Five keys for a patient's hand control, between its front shell and its circuit board.

Datum: the shell's inner face; x across, y up, z outward.

- Shell and label: 2.2 mm thick together. Round openings of 13 mm at (−19, 9), (0, 9) and (−9.5, −8). Square openings of 11.5 mm, with 1.75 mm corners, at (17, 9) and (17, −8).
- Board: its face is 7.4 mm behind the datum. A switch 5 mm high stands under each key and clicks after about 0.25 mm.
- Free room behind the shell: x ±32, y −19 to 16.5.
- Keys must be easy to find by touch, must not rattle, and must not press their switches at rest.
- Wiped with disinfectant many times a week.
- One per control, 400 a year.

One silicone mat carries all five keys, so there is a single part to place and no loose buttons to rattle. Silicone springs back by itself and stands disinfectant. It is pressed in a mould that parts at the mat's upper face.

The mat is 58 × 32 × 1 mm and fits the free room. Keys are 12.5 mm round or 11 mm square, 0.25 mm clear of their openings all round.

They rise 3 mm, which is 0.8 mm above the label. A press uses about 0.75 mm, 0.5 mm of gap and 0.25 mm of click, so a key works before it sinks below the surface. The top edges are rounded by 0.6 mm.

Under each key a 4 mm plunger ends 1.9 mm behind the datum. The switch begins at 2.4 mm, which leaves the 0.5 mm gap.

Eight legs reach the board at 7.4 mm and hold the mat against the shell: one at each corner, and two more along each long edge, beside the keys. They taper by 0.6° to leave the mould.

Corner legs alone would leave 53 mm from leg to leg. Over that length, a plain 1 mm strip of silicone (3 MPa, 1.15 g/cm³) sags about 4.6 mm under its own weight, and the keys stiffen it only in places. With the control face up, keys would sink through the 0.5 mm gap and lie loose on their switches, only 0.3 mm above the label. With the four legs along the edges, the longest span is the 27 mm across the mat, where the same strip sags 0.3 mm. The keys double the load, but at 4 mm thick they hardly bend, and their plungers stand near the rows of legs, not in the middle of the span. So they keep clear of their switches.

CAD program (FreeCAD, mm):

```python
"""Keypad. Five keys on one mat; z = 0 is the mat's upper face."""

import math
import FreeCAD as App
import Part
from FreeCAD import Vector

HANDSET_FRONT = 12
HANDSET_WALL = 2.2
HANDSET_BOARD_Z = 0.8
ROUND_KEYS = [(-19, 9), (0, 9), (-9.5, -8)]
SQUARE_KEYS = [(17, 9), (17, -8)]  # start, stop
KEY_D = 12.5
KEY_SQUARE = 11
TACT_HEIGHT = 5
KEY_GAP = 0.5
BOARD_T = 1.6


def rounded_box(width, depth, height, radius):
    """A box centred on z, standing on z = 0, with rounded upright edges."""
    box = Part.makeBox(width, depth, height, Vector(-width / 2, -depth / 2, 0))
    return box.makeFillet(radius, [e for e in box.Edges if e.BoundBox.ZLength > height / 2])


def key_shapes(play, height):
    keys = [Part.makeCylinder(KEY_D / 2 + play, height, Vector(x, y, 0)) for x, y in ROUND_KEYS]
    square = rounded_box(KEY_SQUARE + 2 * play, KEY_SQUARE + 2 * play, height, 1.5 + play)
    keys += [square.translated(Vector(x, y, 0)) for x, y in SQUARE_KEYS]
    return keys


def drafted_post(diameter, length):
    """A post or hole that has `diameter` at z = 0 and widens over `length`, up or down."""
    wide = diameter + 2 * abs(length) * math.tan(math.radians(0.6))
    return Part.makeCone(diameter / 2, wide / 2, abs(length), Vector(0, 0, 0), Vector(0, 0, length))


HANDSET_INSIDE = HANDSET_FRONT - HANDSET_WALL
HANDSET_BOARD_TOP = HANDSET_BOARD_Z + BOARD_T
KEYPAD = (58, 32, 1)
LEGS = [(x, y) for x in (-26.5, 26.5) for y in (-13.5, 13.5)] + [(-9.5, 13.5), (8.3, 13.5), (-19, -13.5), (4, -13.5)]  # at the corners, and beside the keys, which would else sink onto their switches

keypad = rounded_box(KEYPAD[0], KEYPAD[1], KEYPAD[2], 3).translated(Vector(0, 0, -KEYPAD[2]))
key_top = HANDSET_WALL + 0.8
keypad = keypad.multiFuse(key_shapes(0, key_top)).removeSplitter()
keypad = keypad.makeFillet(0.6, [e for e in keypad.Edges if e.CenterOfMass.z > key_top - 0.01])

plunger = HANDSET_INSIDE - HANDSET_BOARD_TOP - TACT_HEIGHT - KEY_GAP
posts = [Part.makeCylinder(2, plunger, Vector(x, y, -plunger)) for x, y in ROUND_KEYS + SQUARE_KEYS]
leg = drafted_post(3.4, HANDSET_INSIDE - HANDSET_BOARD_TOP)
posts += [leg.translated(Vector(x, y, HANDSET_BOARD_TOP - HANDSET_INSIDE)) for x, y in LEGS]  # legs that stand on the board
keypad = keypad.multiFuse(posts).removeSplitter()

result = keypad
Part.show(result)
```
